One small gear opens and closes both jaws of a desktop robot's gripper by driving two racks, one on each side of it. The racks have module 0.8 and 20° teeth, 3.7 mm wide; their reference lines lie 6.64 mm from the shaft's axis, their tips at 5.84 mm and their roots at 7.6 mm. Each jaw must travel 15 mm within the 180° of a 9 g servo, which gives 0.15 N m at stall. The servo's output is a 21-tooth spline, Ø4.8 and 3 mm high, with an M2 thread in its end; the racks begin 0.3 mm above the collar at the spline's foot. We need 200 a year, and pupils should be able to pick the gear out at a glance.

Travel sets the tooth count. Sixteen teeth of module 0.8 give a pitch radius of 6.4 mm, so 15 mm takes 134° and leaves the servo some reserve at both ends. With the racks' lines at 6.64 mm the profile shift is 0.3, which also keeps the tooth roots from being undercut. The tips come to Ø14.7, 0.24 mm short of the racks' roots.

When both jaws grip, each rack takes at most 0.15 N m / 6.4 mm / 2 = 11.7 N; if one jaw alone is blocked, its rack takes 23.4 N. I print it solid, in yellow.

The gear is 5 mm wide. Its spline seat is 2.7 mm deep, and the remaining 2.3 mm carries the head of an M2 screw. A printer's nozzle can't form the spline's fine teeth, so the seat faces up on the printer and is broached afterwards; a chamfer at its mouth leads the shaft in. Between spline and tooth roots there are 3.2 mm of plastic.

The part in FreeCAD (millimetres):

```python
"""Grip pinion. Its inner face is on z = 0, 0.3 mm above the servo's collar, with the spline seat facing down; it is printed the other way up."""

import math
import FreeCAD as App
import Part
from FreeCAD import Vector

RUN = 0.3  # gap between printed faces that move
LEAD_IN = 0.4
CLEAR_D = 2.3
SERVO_UP = 6.8
COLLAR_H = 4
SPLINE_D = 4.8
SPLINE_ROOT_D = 4.3
SPLINE_H = 3
SPLINE_TEETH = 21
COLLAR_TOP = SERVO_UP + COLLAR_H
SPLINE_TOP = COLLAR_TOP + SPLINE_H
GEAR_Z = COLLAR_TOP + RUN  # inner face of a gear on the spline
SPLINE_PLAY, GEAR_W = 0.02, 5  # a broached seat; the screw bears GEAR_W above the inner face
PINION_SEAT = SPLINE_TOP - GEAR_Z
PRESSURE = 20
GRIP_M, GRIP_TEETH, GRIP_SHIFT = 0.8, 16, 0.3
THINNING = 0.12  # off each tooth of the racks, for backlash; the gear's teeth lose half as much


def polar(r, turn):
    return Vector(r * math.cos(turn), r * math.sin(turn), 0)


def gear_outline(module, teeth, shift, thinning, addendum, dedendum):
    """Involute teeth, the first on +x."""
    angle = math.radians(PRESSURE)
    pitch_r = module * teeth / 2
    base_r, tip_r, root_r = pitch_r * math.cos(angle), pitch_r + module * (shift + addendum), pitch_r + module * (shift - dedendum)
    start_r = max(base_r, root_r)
    middle_r = (start_r + tip_r) / 2

    def flank(r, hand, tooth=0):
        roll = math.acos(min(1, base_r / r))
        half = (math.pi / 2 + 2 * shift * math.tan(angle) - thinning / module) / teeth + math.tan(angle) - angle - math.tan(roll) + roll
        return polar(r, math.tau * tooth / teeth + hand * half)

    edges = []
    for k in range(teeth):
        if root_r < start_r:
            edges.append(Part.makeLine(flank(root_r, -1, k), flank(start_r, -1, k)))
        edges.append(Part.Arc(*(flank(r, -1, k) for r in (start_r, middle_r, tip_r))).toShape())
        edges.append(Part.Arc(flank(tip_r, -1, k), polar(tip_r, math.tau * k / teeth), flank(tip_r, 1, k)).toShape())
        edges.append(Part.Arc(*(flank(r, 1, k) for r in (tip_r, middle_r, start_r))).toShape())
        if root_r < start_r:
            edges.append(Part.makeLine(flank(start_r, 1, k), flank(root_r, 1, k)))
        edges.append(Part.Arc(flank(root_r, 1, k), polar(root_r, math.tau * (k + 0.5) / teeth), flank(root_r, -1, k + 1)).toShape())
    return Part.Face(Part.Wire(edges))


def spline_corners(play=0):
    """The 9 g servo's standard spline: 21 teeth on 4.8 mm."""
    radii = (SPLINE_D / 2 + play, SPLINE_ROOT_D / 2 + play)
    return [polar(radii[k % 2], math.pi * k / SPLINE_TEETH) for k in range(2 * SPLINE_TEETH)]


def spline_seat(depth):
    """Takes a servo's spline from below; the nozzle can't form these teeth, so they are broached"""
    corners = spline_corners(SPLINE_PLAY)
    seat = Part.Face(Part.makePolygon(corners + corners[:1])).extrude(Vector(0, 0, depth))
    mouth = Part.makeCone(SPLINE_ROOT_D / 2 + LEAD_IN, SPLINE_ROOT_D / 2, LEAD_IN)
    return seat, mouth


def pinion_hub(gear):
    """A spline seat, and the hole for the servo's M2 screw."""
    for tool in spline_seat(PINION_SEAT):
        gear = gear.cut(tool)
    return gear.cut(Part.makeCylinder(CLEAR_D / 2, GEAR_W))


gear = gear_outline(GRIP_M, GRIP_TEETH, GRIP_SHIFT, THINNING / 2, 0.9, 1.25).extrude(Vector(0, 0, GEAR_W))

result = pinion_hub(gear)
Part.show(result)
```
